Waiters cut the foil on a bottle's neck with this folding blade, which turns on a 2.8 mm pin in the head of a corkscrew's handle. From the pin's axis, towards the tail and up, its slot is 1.7 mm wide, with a floor 4.3 mm up from 6.8 to 30.8 mm back; the handle's back dips to 6.9 mm up at 21 mm back, and the edge must stay below that when shut. A flat spring presses upward with 42 N about 3.4 mm below the pin and should hold the blade both shut and open, while the corkscrew's steel lever, which swings on the same pin, has an edge that lies 2 mm ahead of the pin and 8 to 9 mm below it when folded under the handle, and can then stop the blade, which should open at least 150°. Wine and washing-up reach it; 200,000 a year.

Stainless 420, 1.5 mm thick, leaves 0.2 mm in the slot and hardens enough to keep an edge. It is blanked soft with a straight edge, hardened, then ground.

Shut, the edge lies 5.2 mm above the pin: 0.9 mm clear of the slot's floor and 1.7 mm below the dip in the handle. A kick ahead of the edge rests on the floor, so the teeth never touch it. The back stands about 4 mm out of the dip, for the thumb to catch.

The tang has one flat for shut and another for open, with a dead centre between them, so the spring snaps the blade either way. Its heel meets the folded lever's edge at 154°, which takes the cutting force; this force presses the lever shut. But the edge swings forward and up with the lever, and each degree that the lever opens takes one from the 154°: swinging it out pushes an open blade shut, onto any finger in the way, so the blade must be folded first.

One face is bevelled at 28°. Seven scallops, 0.4 mm deep and 1.8 mm apart, are ground into the bevel to bite into foil.

CAD program (CadQuery, mm):

```python
"""Knife."""

import math
import cadquery as cq

RIVET_D = 2.8
PLAY = 0.1
HOLE_D = RIVET_D + PLAY
SLOT_FLOOR = 4.3
KNIFE_T, EDGE_Z, BEVEL, BEVEL_START = 1.5, 5.2, 28, 11.5
FIRST_TOOTH, TOOTH_PITCH, TOOTH_R, TOOTH_DEPTH, TEETH = 15.5, 1.8, 1.2, 0.4, 7
KNIFE_BACK = [(-2.3, 10.9, 0.4), (7, 11, 30), (22.3, 11.9, 15), (30, EDGE_Z, 0.3)]
KNIFE_TANG = [(11, EDGE_Z, 0.8), (9.8, SLOT_FLOOR, 0.8), (6.2, SLOT_FLOOR, 0.8), (3.4, -2.7, 2), (-1.9, -3.9, 0.8), (-4.3, -1.2, 4),
              (-4, 1.3, 0.8), (2.9, 5.2, 0.8), (2.3, 7.9, 0.8), (-1.5, 8.1, 0.4)]


def outline(corners):
    """A closed line through corners, each rounded by its radius."""
    line = cq.Workplane("XZ")
    for i, (x, z, r) in enumerate(corners):
        corner = cq.Vector(x, z)
        before = (cq.Vector(*corners[i - 1][:2]) - corner).normalized()
        after = (cq.Vector(*corners[(i + 1) % len(corners)][:2]) - corner).normalized()
        half = before.getAngle(after) / 2
        start = corner + before * (r / math.tan(half))
        middle = corner + (before + after).normalized() * (r / math.sin(half) - r)
        end = corner + after * (r / math.tan(half))
        line = line.lineTo(start.x, start.y) if i else line.moveTo(start.x, start.y)
        line = line.threePointArc((middle.x, middle.y), (end.x, end.y))
    return line.close()


def scallops():
    """The middles of the scallops that are ground into the knife's bevel."""
    return [(FIRST_TOOTH + k * TOOTH_PITCH, EDGE_Z + TOOTH_DEPTH - TOOTH_R) for k in range(TEETH)]


run = KNIFE_T / math.tan(math.radians(BEVEL))
knife = (
    outline(KNIFE_BACK + KNIFE_TANG)
    .moveTo(0, 0)
    .circle(HOLE_D / 2)
    .extrude(KNIFE_T / 2, both=True)
)

bevel = (
    cq.Workplane("YZ", origin=(BEVEL_START, 0, 0))
    .polyline([(-KNIFE_T / 2, EDGE_Z), (KNIFE_T / 2, EDGE_Z), (KNIFE_T / 2, EDGE_Z + run)])
    .close()
    .extrude(20)
)
knife = knife.cut(bevel)

scallop = (
    cq.Workplane("YZ")
    .polyline([(-KNIFE_T / 2, 0), (-KNIFE_T / 2, -TOOTH_R), (KNIFE_T / 2, -TOOTH_R - run), (KNIFE_T / 2, 0)])
    .close()
    .revolve(360, (0, 0, 0), (1, 0, 0))
)
for x, z in scallops():
    knife = knife.cut(scallop.translate((x, 0, z)))

result = knife
```
